The fixed right half of a drone's tailplane carries half the elevator and the elevator's servo. Datum: the hinge line at the aircraft's middle; distances run outboard and ahead.

- Aerofoil: from 75 mm ahead to 44 mm behind, 15.5 mm thick, from the middle to 360 mm out, where a fin takes over.
- Two carbon tubes run through both halves: 6 × 4 mm at 11.5 mm ahead, and 4 mm at 66 mm ahead.
- Elevator: nose radius 5.5 mm. It turns 25° each way on 2 mm pins, in bushes 3 mm across and 8 mm long, at 70, 200 and 335 mm out.
- Servo: case 35 × 30 × 10 mm, output at 42 mm out and 46 mm ahead, pushrod below. Its cover is 62 × 47 × 1.5 mm.
- Load: 25 N of air load spread over both halves, and 49 N in the pushrod.
- -10 to 45 °C; 20 a year.

Held at the fins, 25 N spread over 720 mm gives 2.3 N m in the middle. The 6 × 4 mm tube alone takes that at about 130 MPa, so the shell can be light. I sinter it in PA12 with a 1 mm skin and four ribs of 1.5 mm, with posts round the tubes at each rib.

The servo lies flat between the two tubes, in a pocket that opens downwards. Walls round the case and bosses for its screws carry the pushrod's 49 N into both skins. A ledge lets the cover in, nearly flush with the skin; its front edge stands about 0.5 mm proud.

The rear edge is a hollow of 6.1 mm radius round the hinge line, which leaves 0.6 mm to the elevator's nose. Three lugs, 8 mm wide, stand in it and hold the bushes, with 0.15 mm a side for the bond.

The model, in CadQuery:

```python
"""Right tailplane, in the aircraft's axes: x outboard, y ahead, z up. The brief's datum lies at (0, -1246, 520)."""

import math
import cadquery as cq

TRAILING = 1  # thickness of trailing edges
TAIL_Z, TAIL_LE, TAIL_TE, TAIL_T, TAIL_END_X = 520, -1171, -1290, 15.5, 360
SKIN = 1
RIB = 1.5
NOSE_WALL = 2.5  # a leading edge is so many skins thick
SEAT = 0.15
PLAY, GAP = 0.3, 0.5  # a side, round what fits a pocket, and round hatches and covers
TAIL_RIBS = (130, 245)
TAIL_RODS, TAIL_ROD_X = ((-1234.5, 6), (-1180, 4)), 384  # y and diameter of the tailplane's spars, and where they end
SERVO_PLUG = (7, 4)  # width and height
BUSH_D = 3
KNUCKLE_R, KNUCKLE_W = 2.8, 8
KNUCKLES = (70, 200, 335)
HINGE_GAP = 0.6
HINGE_NOSE = 5.5
ELEVATOR_Y = -1246
SERVO_X, SERVO_Y = 42, 46
SERVO_CASE = (4, 39, -23, 7, 10)  # from X to X and from Y to Y about the output, and thickness
SERVO_LUGS, LUG_T = ((11.5, -26.5), (11.5, 10.5)), 1.5
SERVO_PLUG_Y = -8  # on the case's end
COVER = (-9, 53, -31, 16)
COVER_SCREWS = ((-5.5, -25), (48.5, 4))
PILOT = 1.7  # for a 2.2 tapping screw
COVER_Z = -SERVO_CASE[4] / 2 - PLAY
SERVO_AT = (SERVO_X, ELEVATOR_Y + SERVO_Y, TAIL_Z)


def spread(first, last, count):
    return [first + (last - first) * k / (count - 1) for k in range(count)]


def half_thickness(u):
    """NACA four-digit thickness form at the share u of the chord, with a blunt trailing edge."""
    return 5 * TAIL_T * (0.2969 * math.sqrt(u) - 0.126 * u - 0.3516 * u ** 2 + 0.2843 * u ** 3 - 0.1036 * u ** 4) + TRAILING / 2 * u ** 3


def on_foil(u, side, wall=0):
    """A point (y, z) of the section on its upper (1) or lower (-1) face, less a wall."""
    slope = (half_thickness(u + 0.002) - half_thickness(u)) / (0.002 * (TAIL_LE - TAIL_TE))
    high = side * (half_thickness(u) - wall * math.hypot(1, slope))
    return TAIL_LE + (TAIL_TE - TAIL_LE) * u, TAIL_Z + high


def aerofoil(x0, x1, wall=0):
    """The tailplane's body from x0 to x1; with a wall, the room inside it."""
    plane = cq.Workplane("YZ", origin=(x0, 0, 0))
    if not wall:
        shares = [(k / 8) ** 2 for k in range(9)]
        points = [on_foil(u, 1) for u in shares[::-1]] + [on_foil(u, -1) for u in shares[1:]]
        return plane.spline(points, parameters=list(range(17))).close().extrude(x1 - x0)
    ends = []
    for solid, hollow in ((0, 0.3), (0.97, 0.3)):
        for _ in range(20):
            u = (solid + hollow) / 2
            solid, hollow = (solid, u) if half_thickness(u) > wall + (1.2 if u < 0.3 else 0.6) else (u, hollow)
        ends.append(u)
    nose = max(ends[0], NOSE_WALL * wall / (TAIL_LE - TAIL_TE))
    shares = [root ** 2 for root in spread(math.sqrt(nose), math.sqrt(ends[1]), 9)]
    upper, lower = ([on_foil(u, side, wall) for u in shares] for side in (1, -1))
    return (
        plane.spline(upper, parameters=list(range(9)))
        .lineTo(*lower[-1])
        .spline(lower[::-1], parameters=list(range(9)))
        .close()
        .extrude(x1 - x0)
    )


def block(x0, x1, y0, y1, z0, z1):
    return cq.Workplane("XY").box(x1 - x0, y1 - y0, z1 - z0, centered=False).translate((x0, y0, z0))


def pegs(d, places, z0, z1):
    return cq.Workplane("XY", origin=(0, 0, z0)).pushPoints(places).circle(d / 2).extrude(z1 - z0)


def rib_plate(x0, depth):
    """A rib's plate, open in the middle for leads and powder."""
    plate = block(x0, x0 + RIB, TAIL_TE - 20, TAIL_LE + 20, TAIL_Z - 40, TAIL_Z + 40)
    return plate.cut(aerofoil(x0 - 1, x0 + RIB + 1, depth))


def post(x0, x1, y, d):
    """The upright between the skins that holds a tube."""
    return block(x0, x1, y - d / 2 - 2, y + d / 2 + 2, 200, 600)


def cove():
    """The room for the elevator and its round nose."""
    lip, radius = 0.75 * HINGE_NOSE, HINGE_NOSE + HINGE_GAP
    edge = math.sqrt(radius ** 2 - lip ** 2)
    back = TAIL_TE - ELEVATOR_Y - 15
    return (
        cq.Workplane("YZ", origin=(-1, ELEVATOR_Y, TAIL_Z))
        .moveTo(lip, edge)
        .threePointArc((radius, 0), (lip, -edge))
        .lineTo(lip, -14)
        .lineTo(back, -14)
        .lineTo(back, 14)
        .lineTo(lip, 14)
        .close()
        .extrude(TAIL_END_X + 2)
    )


def knuckle(x):
    """A hinge lug of the fixed side."""
    reach = HINGE_NOSE + HINGE_GAP + 0.6
    return (
        cq.Workplane("YZ", origin=(x, ELEVATOR_Y, TAIL_Z))
        .moveTo(0, KNUCKLE_R)
        .lineTo(reach, KNUCKLE_R)
        .lineTo(reach, -KNUCKLE_R)
        .lineTo(0, -KNUCKLE_R)
        .threePointArc((-KNUCKLE_R, 0), (0, KNUCKLE_R))
        .close()
        .moveTo(0, 0)
        .circle(BUSH_D / 2 + SEAT)
        .extrude(KNUCKLE_W / 2, both=True)
    )


def servo_frame():
    """A ledge for the cover, walls round the case and the arm, and bosses for the screws."""
    x0, x1, y0, y1, _ = SERVO_CASE
    return (
        block(COVER[0] - 1.5, COVER[1] + 1.5, COVER[2] - 1.5, COVER[3] + 1.5, -20, COVER_Z + RIB)
        .union(block(x0 - RIB, x1 + 5 + RIB, y0 - RIB, y1 + RIB, -19, 20))
        .union(block(-2.5 - RIB, x0 + RIB, -9 - RIB, 9 + RIB, -17, 20))
        .union(pegs(9, SERVO_LUGS, -18, 20))
        .union(pegs(6, COVER_SCREWS, -18, 20))
        .translate(SERVO_AT)
    )


def servo_pocket():
    """Rooms for the case, its lugs, the arm, the cover and the lead's plug, with the screws' pilot holes."""
    x0, x1, y0, y1, thick = SERVO_CASE
    (lug_x, low), (_, high) = SERVO_LUGS
    plug_y, plug_z = SERVO_PLUG[0] / 2 + GAP, SERVO_PLUG[1] / 2 + GAP
    return (
        block(COVER[0] - GAP, COVER[1] + GAP, COVER[2] - GAP, COVER[3] + GAP, -20, COVER_Z)
        .union(block(x0 - PLAY, x1 + 5, y0 - PLAY, y1 + PLAY, -19, thick / 2 + PLAY))
        .union(block(-2.5, x0, -9, 9, -18, thick / 2))
        .union(block(lug_x - 3.5, lug_x + 3.5, low - 3, high + 3, -17, LUG_T / 2))
        .union(block(x1, x1 + 18, SERVO_PLUG_Y - plug_y, SERVO_PLUG_Y + plug_y, -plug_z, plug_z))
        .union(pegs(PILOT, SERVO_LUGS, 0, 6.3))
        .union(pegs(PILOT, COVER_SCREWS, COVER_Z - 1, COVER_Z + 6))
        .translate(SERVO_AT)
    )


def seat(y, d):
    """The seat of a tube. The tube is bonded at the aircraft's middle only, and slides elsewhere, for nylon shrinks more than carbon."""
    return cq.Workplane("YZ", origin=(0, y, TAIL_Z)).circle(d / 2 + SEAT).extrude(TAIL_ROD_X + 0.5, both=True)


room = aerofoil(-1, TAIL_END_X + 1, SKIN)
for x in (0, *TAIL_RIBS, TAIL_END_X - RIB):
    room = room.cut(rib_plate(x, 3))
for x in (1, *TAIL_RIBS, TAIL_END_X - 2):
    for y, d in TAIL_RODS:
        room = room.cut(post(x - 3, x + 4, y, d + 1))
web_y = ELEVATOR_Y + HINGE_NOSE + HINGE_GAP + 1.2
room = room.cut(block(-2, TAIL_END_X + 2, TAIL_TE - 17, web_y, TAIL_Z - 16, TAIL_Z + 16))
room = room.cut(servo_frame())

half = aerofoil(0, TAIL_END_X).cut(room).cut(cove())
for x in KNUCKLES:
    half = half.union(knuckle(x))
for y, d in TAIL_RODS:
    half = half.cut(seat(y, d))
half = half.cut(servo_pocket())

result = half
```
